- Keeps loose wires off a spinning shaft nut behind a motor's position sensor.
- Sits on the sensor's fixed sleeve, 48.4 mm across. Datum: the sleeve's rear face.
- The sleeve has a groove 0.6 mm deep, from 6.3 to 8.3 mm in front of the datum.
- A wire socket beside the sleeve begins 8.5 mm in front of the datum.
- The nut is 18.5 mm across; the shaft's end stands 6.5 mm behind the datum.
- A metal cover leaves 9.5 mm behind the datum, 55 mm across.
- Fitted and removed by hand, without tools. 20,000 a year.

A snap-on cap needs no screws near the nut. The skirt slides over the sleeve with 0.15 mm of play each side and ends at 8 mm, 0.5 mm short of the wire socket. An inner shoulder rests on the sleeve's rear face. From there a cone closes to a flat top 8.8 mm up. Its inside clears the shaft's end by 1.3 mm, and 0.7 mm remains to the metal cover.

Three hooks, 4 mm wide, catch 0.4 mm behind the groove's edge. Slits on both sides free an arm for each. With 1 mm of wall and the hook 7 mm from the root, the strain on fitting is about 1.5 x 1 x 0.4 / 7² = 1.2%, which glass-filled PBT bears.

It is injection moulded. A window above each hook lets the mould's upper half form the hook's back, so the tool needs no slides.

The model, in CadQuery:

```python
"""Resolver guard."""

import cadquery as cq

DRAFT = 1
RESOLVER_BODY_D = 48.4
GUARD_WALL, GUARD_SKIRT, GUARD_H, GUARD_TOP_D, GUARD_PLAY = 1, 8, 8.8, 28, 0.3
HOOKS, HOOK_W, HOOK_AT, HOOK_CATCH = 3, 4, 7, 0.4  # the guard's hooks, in the groove of the resolver's sleeve


def outline(points):
    """A polygon; a third number rounds that corner."""
    corners = [p[:2] for p in points]
    sketch = cq.Sketch().polygon(corners + corners[:1])
    for x, y, radius in (p for p in points if len(p) > 2):
        sketch = sketch.reset().vertices(cq.selectors.NearestToPointSelector((x, y, 0))).fillet(radius)
    return sketch.reset()


def rounded_box(width, length, radius):
    return cq.Sketch().rect(width, length).vertices().fillet(radius).reset()


def around(tool, angle):
    return tool.rotate((0, 0, 0), (0, 0, 1), angle)


GUARD_R = (RESOLVER_BODY_D + GUARD_PLAY) / 2
HOOK_ANGLES = [360 * k / HOOKS for k in range(HOOKS)]


def guard_slit(side):
    """They free an arm for each hook."""
    return (
        cq.Workplane("XY", origin=(GUARD_R, side * (HOOK_W / 2 + 1.7), -GUARD_SKIRT))
        .placeSketch(rounded_box(6, 1.2, 0.2))
        .extrude(GUARD_SKIRT, taper=DRAFT)
    )


def guard_window():
    """The mould reaches the back of each hook through them."""
    return (
        cq.Workplane("XY", origin=(GUARD_R - 0.95, 0, 4))
        .workplane(invert=True)
        .placeSketch(rounded_box(2.4, HOOK_W + 0.5, 0.2))
        .extrude(4 - (0.65 - HOOK_AT), taper=0.6)
    )


inner, top, tip = GUARD_R, GUARD_TOP_D / 2, RESOLVER_BODY_D / 2 - HOOK_CATCH
hook = (
    cq.Workplane("XZ")
    .polyline([
        (inner + 0.4, -GUARD_SKIRT),
        (inner, -GUARD_SKIRT),
        (tip, -HOOK_AT - 0.1),
        (tip, 0.1 - HOOK_AT),
        (tip + 0.55, 0.65 - HOOK_AT),
        (inner + 0.4, 0.65 - HOOK_AT),
    ])
    .close()
    .extrude(HOOK_W / 2, both=True)
)

# Half the section of the guard, as (radius, z).
section = outline([
    (inner + 0.1, -GUARD_SKIRT),
    (inner + GUARD_WALL + 0.1, -GUARD_SKIRT),
    (inner + GUARD_WALL, 1.2, 1),
    (top, GUARD_H, 2),
    (0, GUARD_H),
    (0, GUARD_H - GUARD_WALL),
    (top - 0.4, GUARD_H - GUARD_WALL, 1),
    (inner - 1.05, 0.6),
    (inner - 1, 0),
    (inner, 0),
])
part = cq.Workplane("XZ").placeSketch(section).revolve(360, (0, 0, 0), (0, 1, 0))

for a in HOOK_ANGLES:
    part = part.union(around(hook, a))
for a in HOOK_ANGLES:
    for tool in (guard_slit(-1), guard_slit(1), guard_window()):
        part = part.cut(around(tool, a))

result = part
```
